Design the rotor for a ducted toy drone module. It must lift 25 g at about 24,000 rpm and close to 35 g at 28,000 rpm. It turns counter-clockwise seen from the front and blows rearward.

Datum: the motor's front face, on the axis, forward positive. The 1 mm shaft ends at 5.5 mm. From 2.3 to 4.9 mm it carries a straight knurl, 1.08 mm over its teeth. A bearing tube, 2.6 mm in diameter, stands 0.6 mm out and must not be touched. The duct's bore is 64 mm, and a knock can push its wall in by 4 mm. Up to 30 mm from the axis, the motor's arm lies at least 4 mm behind the datum.

Motor torque is 1.8 mNm at full drive and 4.7 mNm stalled. Children change propellers by hand, and the blades will hit things at 0 to 35 °C. Yearly need: 50,000.

With 4 mm kept for a dented duct, 55 mm is nearly the largest diameter that fits; it leaves 4.5 mm at the tips. Two blades, 7.3 mm at their widest, have about 30 mm pitch outside the root. The lift is an estimate, to be tested.

PP bends on impact and tolerates the lasting stretch of a press fit. It must be an impact copolymer, as plain PP turns brittle near 0 °C. It is injection moulded, with the parting along the blade edges. Those are 0.4 mm thick so that they fill, and the middle thins from 1.3 mm at the root to 0.45 mm at the tip.

At 28,000 rpm a blade of 0.11 g, centred 13.7 mm out, pulls with 13 N. Over 3.5 mm² at the hub that is about 4 MPa, which is modest.

The hub is 4 mm across. Its 1 mm bore is 4 mm deep, so the shaft's end stops it 1.5 mm from the motor, clear of the bearing tube. The knurl bites by 0.08 mm. Moulding scatter could use that up, so the core pin is trimmed until the bore measures 0.98 to 1.04 mm; the bite is then 0.04 to 0.10 mm. A lead-in of 0.3 mm helps small hands start it.

The part in CadQuery (millimetres):

```python
"""Propeller.

The origin is on the axis in the hub's rear face, 1.5 mm in front of the motor's front face; Z points forward.
MOTOR_Z and PROP_Z give the places of these two faces from the duct's middle plane.
"""

import math
import cadquery as cq

LEAD_IN = 0.3
MOTOR_Z = -0.5
SHAFT_OUT = 5.5
PROP_D = 55
PROP_Z = 1
HUB_D = 4
HUB_L = 4.8
HUB_CAP = (3.2, 0.7)
HUB_EDGE_R = 0.3
HUB_BORE = 1  # on the 1 mm motor shaft, whose knurl bites by 0.08
HUB_BORE_L = MOTOR_Z + SHAFT_OUT - PROP_Z
BLADE_Z = 3
BLADE_EDGE = 0.4  # blunt enough to fill
BLADE_CAMBER = 0.05
BLADE = [
    (1.2, 2.9, 28, 1.3),
    (3, 4.4, 30, 1.25),
    (5, 5.5, 31, 1.2),
    (7.5, 6.4, 29, 1.15),
    (10, 6.9, 25, 1.1),
    (13, 7.2, 20, 1.05),
    (15.5, 7.3, 17, 1),
    (18, 7.1, 15, 0.95),
    (20.5, 6.6, 13, 0.9),
    (23, 5.7, 12, 0.85),
    (25, 4.5, 11, 0.8),
    (26.4, 3.2, 10, 0.75),
    (27.2, 1.8, 10, 0.6),
    (PROP_D / 2, 0.6, 10, 0.45),
]


def tan(degrees):
    return math.tan(math.radians(degrees))


def turned(points):
    """A body of revolution from its (radius, height) corners."""
    return cq.Workplane("XZ").polyline(points).close().revolve(360, (0, 0, 0), (0, 1, 0))


def blade_line(width, angle):
    """Trailing edge, crown and leading edge of a blade section's middle line."""
    rise = width / 2 * tan(angle)
    return (-width / 2, BLADE_Z - rise), (0, BLADE_Z + BLADE_CAMBER * width), (width / 2, BLADE_Z + rise)


def blade_section(radius, width, angle, thickness):
    (trail_y, trail_z), (crown_y, crown_z), (lead_y, lead_z) = blade_line(width, angle)
    edge, belly = BLADE_EDGE / 2, thickness / 2
    return (
        cq.Workplane("YZ", origin=(radius, 0, 0))
        .moveTo(trail_y, trail_z + edge)
        .spline([(crown_y, crown_z + belly), (lead_y, lead_z + edge)], includeCurrent=True)
        .lineTo(lead_y, lead_z - edge)
        .spline([(crown_y, crown_z - belly), (trail_y, trail_z - edge)], includeCurrent=True)
        .close()
        .val()
    )


def make_propeller():
    blade = cq.Workplane(obj=cq.Solid.makeLoft([blade_section(*section) for section in BLADE]))
    hub = cq.Workplane("XY").circle(HUB_D / 2).extrude(HUB_L).edges("%CIRCLE").fillet(HUB_EDGE_R)
    cap = (
        cq.Workplane("XY", origin=(0, 0, HUB_L))
        .circle(HUB_CAP[0] / 2)
        .extrude(HUB_CAP[1])
        .faces(">Z")
        .edges()
        .fillet(HUB_EDGE_R)
    )
    propeller = hub.union(cap).union(blade).union(blade.rotate((0, 0, 0), (0, 0, 1), 180))
    bore = HUB_BORE / 2
    return propeller.cut(
        turned([(0, 0), (bore + LEAD_IN, 0), (bore, LEAD_IN), (bore, HUB_BORE_L), (0, HUB_BORE_L)])
    )


result = make_propeller()
```
